In a flat robot vacuum, air comes from the dirt bin and must turn down into a fan. This part leads it there and holds the fan's motor. 200,000 a year. Datum: robot centre on the floor, x rearward, z up, in mm.

- Below: a flat ABS plate, top at z 23.2, with an eye of 42 at x 74 and a ridge 0.3 high under this part's rim. The joint is permanent and airtight.
- Motor: 24.4 across, 18 long, shaft down at x 74, face at z 25; boss 6.4 across; M2 holes at y ±8.5. Stall torque 8 mN m.
- Front: the bin's wall leans by 8°, passing x 31 at z 43.2, nearer the front below. Offer a parallel face 2 behind it, for a gasket round an opening of 42 x 13, centred at z 33.
- A 12 mm finger must not get in with the bin out.
- Stay below z 42.9 and within y ±26.

The motor sits in the middle of the air's way, so the hood holds it in a cup that hangs from the roof. The motor stays out of the dust, and its rear is open to the room above for leads and cooling. The cup's bore is 25.1 mm; two screws from below hold the motor by its face.

Air passes down round the cup. Between its 28.3 mm and the 42 mm eye there are 756 mm², more than the inlet's 470 mm², so the cup isn't the bottleneck.

The inlet has three bars, which leave four windows 9.3 mm wide. A 12 mm finger stays out.

The hood is 51 mm wide with a round rear end about the motor, and its roof is at z 42.6. Walls are 1.6 mm. ABS matches the plate below, so the rim can be welded to it by ultrasound. It stands on the ridge, which melts and lets it down by 0.3 mm. A side core forms the leaning inlet; all else draws straight.

The part in build123d (millimetres):

```python
"""Fan hood. It leads the air from the bin to the impeller's eye, and carries the motor in a cup."""

from math import cos, radians, tan
from build123d import *

ADD = Mode.ADD
CUT = Mode.SUBTRACT
LEFT, RIGHT = -1, 1
SIDES = (LEFT, RIGHT)
THIN = 1.6
DRAFT = 0.6
CORNER = 0.8
DIRECTOR = 0.3
BODY_R = 140
TOP_Z = 50
BIN_X1 = 31
FILTER_Z1 = 43.2
PORT_W, PORT_H, PORT_Z, GUARD_WINDOWS, OUTLET_LEAN = 42, 13, 33, 4, 8
FAN_X = 74
SCROLL_Z = 21.6
HOOD_GAP, HOOD_W, HOOD_Z0, HOOD_Z1 = 2, 51, SCROLL_Z + THIN, 42.6
HOOD_RIM = HOOD_Z0 + DIRECTOR
FAN_MOTOR_D = 24.4
FAN_MOTOR_Z = 25
FAN_HOLES = 17


def both(*points):
    """The points, on the left and on the right side."""
    return [(x, side * y) for x, y in points for side in SIDES]


def rects(points, length, width, radius=0, angle=0):
    with BuildSketch() as sketch, Locations(*points):
        if radius:
            RectangleRounded(length, width, radius, rotation=angle)
        else:
            Rectangle(length, width, rotation=angle)
    return sketch.sketch


def span(x0, x1, width, radius=0, y=0):
    """A rectangle from x0 to x1: on the centre line, or one at y on each side."""
    middle = (x0 + x1) / 2
    return rects(both((middle, y)) if y else [(middle, 0)], x1 - x0, width, radius)


def discs(points, diameter):
    with BuildSketch() as sketch, Locations(*points):
        Circle(diameter / 2)
    return sketch.sketch


def disc(diameter, at=(0, 0)):
    return discs([at], diameter)


def outline(*corners, plane=Plane.XY):
    """A polygon; a corner with a third number is rounded to that radius."""
    with BuildSketch() as sketch:
        with BuildLine():
            Polyline(*[corner[:2] for corner in corners], close=True)
        make_face()
        for corner in corners:
            if len(corner) > 2:
                fillet(sketch.vertices().sort_by_distance((*corner[:2], 0))[0], corner[2])
    return sketch.sketch.moved(plane.location)


def level(part, z):
    """The edges that lie at the height z."""
    return ShapeList(edge for edge in part.edges() if all(abs((edge @ along).Z - z) < 0.001 for along in (0, 0.5, 1)))


def drafted(sketch, z0, z1, draft=DRAFT, end=0):
    """Prisms of a sketch from z0 to z1, which narrow toward z1 by the draft; end is the radius of their edges there."""
    prisms, way = [], Vector(0, 0, z1 - z0)
    for face in sketch.faces():
        prism = Solid.extrude(face.moved(Location((0, 0, z0))), way)
        if draft:
            walls = [wall for wall in prism.faces() if wall.bounding_box().size.Z > abs(z1 - z0) / 2]
            prism = prism.draft(walls, Plane((0, 0, z0), z_dir=way), draft)
        if end:
            prism = prism.fillet(end, level(prism, z1))
        prisms.append(prism)
    return prisms


def pad(sketch, z0, z1, mode=ADD, draft=DRAFT, end=0):
    """Extrudes a sketch from z0 to z1 with draft."""
    add(drafted(sketch, z0, z1, draft, end), mode=mode)


def pocket(sketch, z0, z1, draft=DRAFT, end=0):
    pad(sketch, z0, z1, CUT, draft, end)


def holes(points, diameter, z0, z1):
    pocket(discs(points, diameter), z0, z1, 0)


def sideways(y, width, *corners, mode=ADD):
    """Extrudes a profile of (x, z) corners to a width, centred at y."""
    extrude(outline(*corners, plane=Plane.XZ.offset(-y - width / 2)), width, dir=(0, -1, 0), mode=mode)


def outlet_x(z, out=0):
    """The bin's rear wall leans, so that it lifts away from the outlet gasket; out is a distance from it toward the fan."""
    return BIN_X1 - (FILTER_Z1 - z) * tan(radians(OUTLET_LEAN)) + out / cos(radians(OUTLET_LEAN))


def outlet_cut(out, toward):
    """Cuts away all that lies between that leaning face and x = toward."""
    sideways(0, 2 * BODY_R, (outlet_x(0, out), 0), (outlet_x(TOP_Z, out), TOP_Z), (toward, TOP_Z), (toward, 0), mode=CUT)


def hood_outline(grow=0):
    with BuildSketch() as sketch:
        add(span(outlet_x(HOOD_Z0, HOOD_GAP) - grow, FAN_X, HOOD_W + 2 * grow))
        add(disc(HOOD_W + 2 * grow, (FAN_X, 0)))
    return sketch.sketch


def port(x0, x1, mode=CUT, windows=1):
    """The opening between bin and fan, from x0 to x1; bars between its windows keep fingers from the impeller."""
    pitch = (PORT_W + THIN) / windows
    sketch = rects([(0, pitch * (k - (windows - 1) / 2)) for k in range(windows)], PORT_H, pitch - THIN, 2)
    add([prism.moved(Location((0, 0, PORT_Z), (0, 90, 0))) for prism in drafted(sketch, x0, x1, 0)], mode=mode)


def hood_body(inset=0):
    """The hood as a solid; with an inset, the room inside it."""
    with BuildPart() as body:
        pad(hood_outline(-inset), HOOD_RIM, HOOD_Z1 - inset, end=0 if inset else CORNER + THIN)
        outlet_cut(HOOD_GAP + inset, 0)
    return body.part


centre, cup = (FAN_X, 0), FAN_MOTOR_D + 0.7
with BuildPart() as hood:
    add(hood_body())
    add(hood_body(THIN), mode=CUT)
    pad(disc(cup + 2 * THIN, centre), HOOD_Z1 - 1, FAN_MOTOR_Z - THIN, end=CORNER + THIN)
    fillet(level(hood, HOOD_Z1 - THIN), CORNER)
    pocket(disc(cup, centre), HOOD_Z1, FAN_MOTOR_Z, end=CORNER)
    holes([centre], 6.5, HOOD_Z0, FAN_MOTOR_Z)
    holes(both((FAN_X, FAN_HOLES / 2)), 2.3, HOOD_Z0, FAN_MOTOR_Z)
    port(BIN_X1 - 1, BIN_X1 + 5, windows=GUARD_WINDOWS)

result = hood.part
```
